This cover closes the rear right corner of an indoor robot and continues leftward as a low sill, leaving the rear open above z 84 from y 66 leftward for wiring. From the robot's centre on the floor, x rearward and y to the right, it follows a 430 mm square with 75 mm corners, above a skirt with a 3 mm wall ending at z 57 and below a rim at z 298, and runs from the left wheel arch at x 105 to a side panel at x 139.4 on the right. It slides on from behind: the base deck's underside is at z 68, 3.5 mm above skirt bosses whose 8 mm spigots stand at (200,±22), (200,±95) and (122,-200), and the middle deck, underside z 174, has M4 screws from above at (200,80) and (200,125). A 6 × 6 mm light strip lies on the skirt round the left corner, from y -125.6 on the rear to x 131.6 on the left side, air must enter low down, and 500 white covers are needed yearly, from a mould without moving cores.

Both the mould and the assembly want one direction, so everything opens along x. I mould it in ABS, 3.5 mm thick with 0.6° of draft, and paint it white outside and black inside.

At the bottom a ledge, 3.5 mm thick at the rear wall, slides under the base deck. Forks 8.5 mm wide, open inward, pass the spigots; once the skirt is screwed up, its bosses hold the ledge without screws of its own. Along the left side the draft thins the ledge, to 1.6 mm at the spigot at (122,-200), so there it has 0.9 mm of play above and below and would rattle; 3 mm soft foam tape must go under it, round that fork, before the skirt is screwed up, so that it stays squeezed even when the ledge lifts against the deck and leaves 1.9 mm below. Under the middle deck, two lugs have inward-facing pockets for M4 nuts, and their screw holes are slots open the same way. No thread is cut in plastic, and no core has to move.

The right corner stands full height, with a 50 mm high slot in it; the rest is a sill about 26 mm high. Its lower edge is raised 3 mm for air and notched for the light. A small tab behind the skirt takes the gate, so its mark is hidden.

The model, in CadQuery:

```python
"""Rear cover."""

import math
import cadquery as cq

SIZE, CORNER = 430, 75
HALF, STRAIGHT = SIZE / 2, SIZE / 2 - CORNER
SEAM, COVER_GAP = 0.6, 1  # between neighbouring pieces, and from the covers to the rim
DRAFT = 0.6  # the mouldings' walls and edges lean by it
LEAN = math.tan(math.radians(DRAFT))
INSIDE_R = 0.8
BASE_TOP = 76
BASE_T = 8
DECK_TOP = 180
DECK_T = 6
ROOF_TOP = 317
BASE_Z = BASE_TOP - BASE_T
DECK_Z = DECK_TOP - DECK_T
NOTCH_X = 105
CLEAR = {2.5: 2.9, 3: 3.4, 4: 4.5, 6: 6.6}
EDGE = 0.5  # how far off the wall's inner face an edge may lie and still be found
RIM_Z = 298
WALL, BEVEL = 3.5, 1
SILL_Z = 57
SILL_TOP = 84
COVER_TOP = RIM_Z - COVER_GAP
LEDGE, LEDGE_END = 26, 112  # the covers' ledges slide under the base deck, and the skirts' bosses hold them there
LEDGE_Z = BASE_Z - WALL
SKIRT_SPIGOT_D = 8
COVER_FOOT, COVER_FOOT_Y, COVER_FOOT_Z = (2, 12), 128, 55  # a tab that reaches behind the skirt's wall, and takes the gate
GLOW_H = 6
GLOW_X = 131
GLOW_Y = 125
AIR_SLOT_H, AIR_MOUTH = 3, (70, 116)
OPENING_R, TIP_R = 8, 5
REAR_OPENING_Y = 66
SLOT_Z, SLOT_H, SLOT_Y = 179, 50, 128
COVER_SCREW_INSET = 15
COVER_SCREW_X = 122
COVER_SCREW_Y = (22, 95)
LUG, LUG_WALL, LUG_INSET, LUG_AT = (11.5, 8.5, 18), 2.5, 15, (80, 125)  # under the middle deck
LUG_POCKET = (7.4, 3.6)


def block(x0, x1, y0, y1, z0, z1):
    """A box between its faces."""
    return cq.Workplane("XY").box(x1 - x0, y1 - y0, z1 - z0, centered=False).translate((x0, y0, z0))


def forks(points, radius, length, flare, z, height):
    """Slots for screws, round at the points and open toward +x."""
    slots = cq.Workplane("XY", origin=(0, 0, z))
    for x, y in points:
        slots = (
            slots.moveTo(x, y - radius)
            .lineTo(x + length, y - radius - flare)
            .lineTo(x + length, y + radius + flare)
            .lineTo(x, y + radius)
            .threePointArc((x - radius, y), (x, y - radius))
            .close()
        )
    return slots.extrude(height)


def cover_plan(inset, end=NOTCH_X):
    """The cover's plan, so far inside the shell, drawn at the front (-x) and mirrored to the rear at the end; its sides open by the draft."""
    across = lambda x: STRAIGHT + (CORNER - inset) * math.hypot(1, LEAN) + (STRAIGHT - x) * LEAN
    corners = [(-x, side * across(x)) for x, side in ((end, -1), (end, 1), (HALF - inset, 1), (HALF - inset, -1))]
    return cq.Sketch().polygon(corners + corners[:1]).vertices("<X").fillet(CORNER - inset)


def cover_wall():
    """The wall at full height, still at the front, round two corners and longer on the left; it leaves its mould toward -x."""
    rise = (HALF - NOTCH_X) * LEAN
    side_view = (
        cq.Workplane("XZ")
        .polyline([(-HALF, SILL_Z + rise), (-NOTCH_X, SILL_Z), (-NOTCH_X, COVER_TOP + rise / 2), (-HALF, COVER_TOP - rise / 2)])
        .close()
        .extrude(SIZE, both=True)
    )
    return (
        cq.Workplane("XY", origin=(0, 0, SILL_Z))
        .placeSketch(cover_plan(0))
        .extrude(RIM_Z - SILL_Z)
        .cut(cq.Workplane("XY", origin=(0, 0, SILL_Z)).placeSketch(cover_plan(WALL, 0)).extrude(RIM_Z - SILL_Z))
        .cut(block(-STRAIGHT, 0, 0, SIZE, SILL_Z, RIM_Z))
        .intersect(side_view)
    )


def fitted_out(wall, lugs):
    """The wall with its edges bevelled, its ledge and its lugs."""
    from_core = lambda p: math.hypot(max(0, -p.x - STRAIGHT), max(0, abs(p.y) - STRAIGHT))
    outside = lambda p: from_core(p) > CORNER - 0.01
    (lug_w, lug_h, lug_l), root, screw = LUG, WALL - HALF, COVER_SCREW_INSET - HALF

    cover = wall.edges(cq.selectors.NearestToPointSelector((-NOTCH_X, WALL / 2 - HALF, SILL_TOP))).fillet(TIP_R)
    skin = [e for face in cover.faces().vals() if all(outside(v.Center()) for v in face.Vertices()) for e in face.Edges()]
    border = [e for e in skin if sum(e.isSame(other) for other in skin) == 1]
    cover = cover.newObject([e for e in border if LEDGE_Z < e.positionAt(0.5).z < COVER_TOP - 2]).chamfer(BEVEL)

    slim = lambda x: (x - root) * LEAN
    side_view = (
        cq.Workplane("XZ")
        .polyline([(x, LEDGE_Z + slim(x)) for x in (-HALF, -NOTCH_X)] + [(x, BASE_Z - slim(x)) for x in (-NOTCH_X, -HALF)])
        .close()
        .extrude(SIZE, both=True)
    )
    screws = [(screw, side * y) for y in COVER_SCREW_Y for side in (-1, 1)] + [(-COVER_SCREW_X, screw)]
    ledge = (
        cq.Workplane("XY", origin=(0, 0, LEDGE_Z))
        .placeSketch(cover_plan(WALL / 2, LEDGE_END))
        .extrude(WALL)
        .cut(cq.Workplane("XY", origin=(0, 0, LEDGE_Z)).placeSketch(cover_plan(LEDGE, 0)).extrude(WALL))
        .cut(block(-STRAIGHT - WALL, 0, 0, SIZE, LEDGE_Z, BASE_Z))
        .cut(forks(screws, SKIRT_SPIGOT_D / 2 + 0.25, LEDGE, 1, LEDGE_Z, WALL))
        .intersect(side_view)
    )
    on_the_wall = lambda p: abs(from_core(p) - CORNER + WALL) < EDGE and LEDGE_Z - 0.1 < p.z < BASE_Z + 0.1
    cover = (
        cover.union(ledge)
        .edges()
        .filter(lambda e: e.Length() > 2 * WALL and all(on_the_wall(e.positionAt(u)) for u in (0, 0.5, 1)))
        .fillet(INSIDE_R)
    )

    foot = block(root, root + COVER_FOOT[0], COVER_FOOT_Y - COVER_FOOT[1] / 2, COVER_FOOT_Y + COVER_FOOT[1] / 2, COVER_FOOT_Z, LEDGE_Z + 1)
    blocks = (
        cq.Workplane("YZ", origin=(root, 0, 0))
        .pushPoints([(y, DECK_Z - lug_h / 2) for y in lugs])
        .rect(lug_w, lug_h)
        .extrude(lug_l, taper=DRAFT)
    )
    pockets = (  # for the nuts, open to the inside
        cq.Workplane("ZY", origin=(root + lug_l, 0, 0))
        .pushPoints([(DECK_Z - LUG_WALL - LUG_POCKET[1] / 2, y) for y in lugs])
        .rect(LUG_POCKET[1] + 2 * lug_l * LEAN, LUG_POCKET[0] + lug_l * LEAN)
        .extrude(lug_l, taper=DRAFT)
    )
    lug_slots = forks([(LUG_INSET - HALF, y) for y in lugs], CLEAR[4] / 2, lug_l, 0.5, DECK_Z - lug_h, lug_h)
    return cover.union(foot).union(blocks).cut(pockets).cut(lug_slots)


opening = (
    cq.Workplane("YZ", origin=(-HALF, 0, 0))
    .moveTo(-SIZE, SILL_TOP - SEAM)
    .lineTo(REAR_OPENING_Y - OPENING_R, SILL_TOP - SEAM)
    .tangentArcPoint((REAR_OPENING_Y, SILL_TOP - SEAM + OPENING_R), relative=False)
    .lineTo(REAR_OPENING_Y, SLOT_Z - OPENING_R)
    .tangentArcPoint((REAR_OPENING_Y + OPENING_R, SLOT_Z), relative=False)
    .lineTo(SLOT_Y - SLOT_H / 2, SLOT_Z)
    .threePointArc((SLOT_Y, SLOT_Z + SLOT_H / 2), (SLOT_Y - SLOT_H / 2, SLOT_Z + SLOT_H))
    .lineTo(REAR_OPENING_Y + OPENING_R, SLOT_Z + SLOT_H)
    .tangentArcPoint((REAR_OPENING_Y, SLOT_Z + SLOT_H + OPENING_R), relative=False)
    .lineTo(REAR_OPENING_Y, ROOF_TOP)
    .lineTo(-SIZE, ROOF_TOP)
    .close()
    .extrude(HALF - NOTCH_X + 1, taper=DRAFT)
)
notch = (  # for the corner light
    cq.Workplane("YZ", origin=(-HALF, 0, 0))
    .moveTo(-SIZE, 0)
    .rect(SIZE - GLOW_Y, SILL_Z + GLOW_H + (HALF - GLOW_X) * LEAN, centered=False)
    .extrude(HALF - GLOW_X, taper=DRAFT)
)
air_slot = (
    cq.Workplane("YZ", origin=(-HALF, 0, 0))
    .moveTo(-STRAIGHT, 0)
    .lineTo(AIR_MOUTH[1], 0)
    .lineTo(AIR_MOUTH[1], SILL_Z + GLOW_H - AIR_SLOT_H)
    .tangentArcPoint((AIR_MOUTH[1] - AIR_SLOT_H, SILL_Z + GLOW_H), relative=False)
    .lineTo(AIR_MOUTH[0] + AIR_SLOT_H, SILL_Z + GLOW_H)
    .tangentArcPoint((AIR_MOUTH[0], SILL_Z + GLOW_H - AIR_SLOT_H), relative=False)
    .lineTo(-STRAIGHT, SILL_Z + AIR_SLOT_H)
    .close()
    .extrude(WALL)
)
cover = fitted_out(cover_wall().cut(opening), LUG_AT).cut(notch).cut(air_slot)

result = cover.mirror("YZ")
```
